Technicians pull a small calibration gauge out of its clamp by its head, against a 10 N detent. The head also holds the gauge's electrical socket. Design that head.

Datum: the top rim of the gauge's tube, on its axis.

- Tube: 26 mm outside, 21 mm bore, aluminium. The head is glued into it and should continue its outside.
- Socket: M8 x 1 thread, 8 mm long, behind a hexagon 10 mm across flats that needs a flat seat. It faces sideways, its axis 13 mm above the rim.
- A 2.5 mm lead comes up the tube and has to bend into the back of the socket.
- Dust must not fall in from above.
- Eighty a year, used indoors.

The socket needs a flat and some thread depth, which a 26 mm round can't give. So a block 18 mm wide grows from the round body to a flat 17 mm from the axis. The M8 x 1 hole there has 10 mm of wall before it meets the inner bore, enough for the socket's 8 mm.

That bore is 14 mm wide and runs to 24 mm above the rim, 11 mm past the socket's axis, so the lead has room to bend. It is blind, which keeps dust out.

A spigot 20.9 mm across and 8 mm long enters the tube, with 0.05 mm all round for glue. At the top a 4 mm thick cap, 33 mm across, overhangs the body by 3.5 mm and gives fingers a hold. A low 16 mm boss finishes it.

The material is 6061 aluminium, like the tube it is glued to. The spigot is turned and the rest milled, as the outline isn't round.

The part in build123d (millimetres):

```python
"""Stack head. z runs up the tube's axis, with the tube's top rim at z = 256; the socket faces +x."""

import math
from build123d import *

GLUE_GAP = 0.05
TUBE_D = 26
HEAD_Z = 256
CAP_Z = 286
CAP_D = 33
STACK_TOP = 290
TUBE_BORE = 21
HEAD_SPIGOT = 248
HEAD_BORE = 14
HEAD_BORE_TOP = 280
BOSS_D, BOSS_H, BOSS_EDGE = 16, 1.5, 1
PORT_X, PORT_W, PORT_Z = 17, 18, 269
UP, DOWN = (Align.CENTER, Align.CENTER, Align.MIN), (Align.CENTER, Align.CENTER, Align.MAX)
X = Vector(1, 0, 0)
Z = Vector(0, 0, 1)


def at(origin, normal=Z, x_dir=None):
    return Plane(origin, x_dir=x_dir, z_dir=normal).location


def facing(normal, points):
    """Places on a face that looks along normal: the features below go into it."""
    return Locations(*[at(p, normal) for p in points])


def hole(d, depth):
    Cylinder(d / 2, depth, align=DOWN, mode=Mode.SUBTRACT)


def rod(d, z0, z1, mode=Mode.ADD):
    with Locations((0, 0, z0)):
        Cylinder(d / 2, z1 - z0, align=UP, mode=mode)


def head_plan(z, d):
    with BuildSketch(Plane.XY.offset(z)) as plan:
        Circle(d / 2)
        with Locations((PORT_X / 2, 0)):
            RectangleRounded(PORT_X, PORT_W, 1)
        fillet([v for v in plan.vertices() if abs(math.hypot(v.X, v.Y) - d / 2) < 0.01 and abs(abs(v.Y) - PORT_W / 2) < 0.01], 4.5 if d == TUBE_D else 2.5)
    return plan.sketch


with BuildPart() as head:
    rod(TUBE_BORE - 2 * GLUE_GAP, HEAD_SPIGOT, HEAD_Z)
    extrude(head_plan(HEAD_Z, TUBE_D), CAP_Z - HEAD_Z)
    with BuildSketch(Plane.XY.offset(CAP_Z)) as cap:
        Circle(CAP_D / 2)
        with Locations((PORT_X / 2, 0)):
            RectangleRounded(PORT_X, PORT_W, 1)
        make_hull()
    extrude(cap.sketch, STACK_TOP - CAP_Z)
    rod(BOSS_D, STACK_TOP, STACK_TOP + BOSS_H)
    chamfer(head.edges().sort_by(Axis.Z)[-1], BOSS_EDGE)
    rod(HEAD_BORE, HEAD_SPIGOT, HEAD_BORE_TOP, Mode.SUBTRACT)
    with facing(X, [(PORT_X, 0, PORT_Z)]):  # M8 x 1 for the socket
        hole(8, PORT_X)

result = head.part
```
